Shaft of a slipping clutch in a toy gearbox, turning at 242 rpm.
- Datum: inner floor of the gear case, z = 0, rising toward the cover.
- Case bearing: plastic bore of 2.15, from z = 0 down to a closed end at −3.3.
- Cover bearing: plastic bore of 2.15, from z = 13.5 to 15.0.
- Wheel: turns and slides on the shaft; bore 2.95 from z = 2.3 to 7.6. It lifts 0.6 toward the floor when the clutch slips.
- Spring: 5.8 outside, 0.4 wire. It pushes on the wheel at z = 5.2 and needs a seat on the shaft that leaves it 3.9 long; 1.7 N at most.
- Pinion: nylon, bore 1.95 from z = 8.1 to 13.3. It must stay fixed on the shaft at that height, since it sets the spring's length.
- Side load at the pinion: about 5 N.
- 100,000 a year, greased.

The spring, wheel and pinion all take their place from this shaft, so it is stepped and needs no loose rings or washers. It is cold headed from C10C wire: both ends are extruded thinner, and a collar is upset in what is left between them. At this volume that beats turning, which would cut most of a 5.8 bar to chips.

The collar is 5.8 across, as wide as the spring, and runs from z = 0.2 to 1.3. That leaves exactly 3.9 up to the wheel's face. Next comes a seat of 2.8, giving the wheel 0.15 of play.

The seat ends in a shoulder at 8.1. The pinion is pressed over a knurl until it meets that shoulder, so its height doesn't depend on the press.

Both ends are 2.0 across and chamfered, with 0.15 of play in their bearings. The shaft is 18 long and stops 0.2 short of the closed end.

CAD program (build123d, mm):

```python
"""Clutch shaft. The inner floor of the gear case, the brief's z = 0, lies at z = 7 here. The collar seats the spring. The pinion is pressed over a knurl up to the shoulder, which sets the spring's length."""

from build123d import *

GATE_MARK = 0.5  # room for what a trimmed gate or sprue leaves standing
LEAD = 0.3  # lead-in of bores, pegs and journals
PIN_D = 2
STAGE_2 = (12.2, 14.6)
CLUTCH_SHAFT_X = (3.9, 21.9)
COLLAR_X = (7.2, 8.3)
COLLAR_D = 5.8
CLUTCH_SEAT_D = 2.8
CLUTCH_SHOULDER_X = STAGE_2[1] + GATE_MARK


def shaft_profile():
    (a, b), (c, d), r, seat = CLUTCH_SHAFT_X, COLLAR_X, PIN_D / 2, CLUTCH_SEAT_D / 2
    return [(0, a), (r - 0.2, a), (r, a + LEAD), (r, c), (COLLAR_D / 2, c), (COLLAR_D / 2, d), (seat, d), (seat, CLUTCH_SHOULDER_X), (r, CLUTCH_SHOULDER_X), (r, b - LEAD), (r - 0.2, b), (0, b)]


with BuildPart() as shaft:
    with BuildSketch(Plane.XZ):
        Polygon(*shaft_profile(), align=None)
    revolve(axis=Axis.Z)

result = shaft.part
```
